Inside a ball-shaped housing, a zoom camera must be held stiffly between two side caps. Datum: the ball's centre; x along the tilt axis, y along the lens, z up.

- Right cap: flat face at x = 21.6, with a 9 mm pilot 0.9 long on the axis and M1.6 threads at y = ±16.5, z = 0.
- Left cap: inner wall at x = -26.5, with screws at the same y and z. Standoffs 8 mm long are available.
- Lens block: 24 mm wide, with small motors on top, out to x = ±9. Its feet are at z = -13, with M1.6 threads on a 16 mm square.
- Video board: 30 mm square, below the lens, screws on 23 by 25.
- Gyro board: 17 by 26, beside the lens on the left, screws at (y, z) = (-7.5, 2.5) and (6.4, -6.5). It must move with the lens.
- Everything near the caps stays within 21 mm of the tilt axis.
- Load: 60 g of camera in a 20 g knock, 12 N. First resonance above 300 Hz.
- 400 a year.

Strength is easy here and stiffness is not. Held at one side only, the camera would nod on a single cheek and blur the picture. So I span the ball with a U that is screwed to both caps.

It is 2 mm 5052-H32, laser cut and folded with 2 mm inside radii. The right cheek lies on its cap, located by a 9.1 mm hole on the pilot. The left cheek stands at x = -18.5, so the 8 mm standoffs just bridge to the wall, and the gyro board fits in that space, fixed to the same metal as the lens. I expect the first resonance near 600 Hz, to be tested.

The deck is 28 by 32 mm, with its top at z = -13 for the lens. The video board hangs below it from tapped holes; 2 mm gives M1.6 nearly six turns. The folds are 22 mm wide, and the cheeks spread into wings only at the outer screws, which keeps them within 20.2 mm of the axis. The screw holes are drilled after folding, so bend errors do not shift them.

The part in CadQuery (millimetres):

```python
"""Cradle. A U that spans the ball: one cheek on the right cap, the other on the left cap's standoffs."""

import cadquery as cq

M16_D, M16_CLEAR = 1.6, 1.8
POD_SEAM = 22.4
SPIGOT_H = 0.8
CAP_INSIDE = POD_SEAM - SPIGOT_H
CAP_PILOT_D = 9
LENS_FOOT = 13
LENS_SCREWS = (16, 16)
CRADLE_T, CRADLE_R, CRADLE_LEFT, CRADLE_NECK, CRADLE_DECK = 2, 2, -18.5, 22, (28, 32)
CHEEK_R, CHEEK_TOP, CHEEK_SCREWS, CHEEK_HOLE_D = 20, 6.6, 33, CAP_PILOT_D + 0.1
VIDEO_SCREWS = (23, 25)
IMU_Z = -2.5
IMU_SCREWS = [(5, -7.5), (-4, 6.4)]

CHEEK_HOLES = [(CHEEK_SCREWS / 2, 0), (-CHEEK_SCREWS / 2, 0)]
LEFT_CHEEK_THREADS = [*CHEEK_HOLES, *((y, IMU_Z + x) for x, y in IMU_SCREWS)]


def cheek_outline():
    """A cheek of the cradle, with a wing for each screw."""
    neck, root, wing = CRADLE_NECK / 2, -LENS_FOOT + CRADLE_R + 2, 3
    points = [(-neck, root), (neck, root), (CHEEK_R, -wing), (CHEEK_R, wing), (neck, CHEEK_TOP), (-neck, CHEEK_TOP),
              (-CHEEK_R, wing), (-CHEEK_R, -wing)]
    return cq.Sketch().polygon([*points, points[0]]).vertices(">X or <X").fillet(2)


def block(inset):
    """The U's outside, or its inside when inset by the wall, rounded along the bottom."""
    return (
        cq.Workplane("XY", origin=(CRADLE_LEFT + inset, 0, under + inset))
        .box(CAP_INSIDE - CRADLE_LEFT - 2 * inset, CRADLE_NECK, CHEEK_TOP - under - inset,
             centered=(False, True, False))
        .edges("|Y and <Z")
        .fillet(CRADLE_R + CRADLE_T - inset)
    )


under = -LENS_FOOT - CRADLE_T
cradle = block(0).cut(block(CRADLE_T))
deck = (
    cq.Workplane("XY", origin=(0, 0, under))
    .box(*CRADLE_DECK, CRADLE_T, centered=(True, True, False))
    .edges("|Z")
    .fillet(2)
)
cradle = cradle.union(deck)
for x in (CRADLE_LEFT, CAP_INSIDE - CRADLE_T):
    cradle = cradle.union(cq.Workplane("YZ", origin=(x, 0, 0)).placeSketch(cheek_outline()).extrude(CRADLE_T))

right_cheek = cq.Workplane("YZ", origin=(CAP_INSIDE, 0, 0))
left_cheek = cq.Workplane("YZ", origin=(CRADLE_LEFT + CRADLE_T, 0, 0))
floor = cq.Workplane("XY", origin=(0, 0, -LENS_FOOT))
cradle = (
    cradle
    .copyWorkplane(right_cheek).pushPoints([(0, 0)]).hole(CHEEK_HOLE_D, CRADLE_T)
    .copyWorkplane(right_cheek).pushPoints(CHEEK_HOLES).hole(M16_CLEAR, CRADLE_T)
    .copyWorkplane(floor).rarray(*LENS_SCREWS, 2, 2).hole(M16_CLEAR, CRADLE_T)
    .copyWorkplane(floor).rarray(*VIDEO_SCREWS, 2, 2).hole(M16_D, CRADLE_T)
    .copyWorkplane(left_cheek).pushPoints(LEFT_CHEEK_THREADS).hole(M16_D, CRADLE_T)
)

result = cradle
```
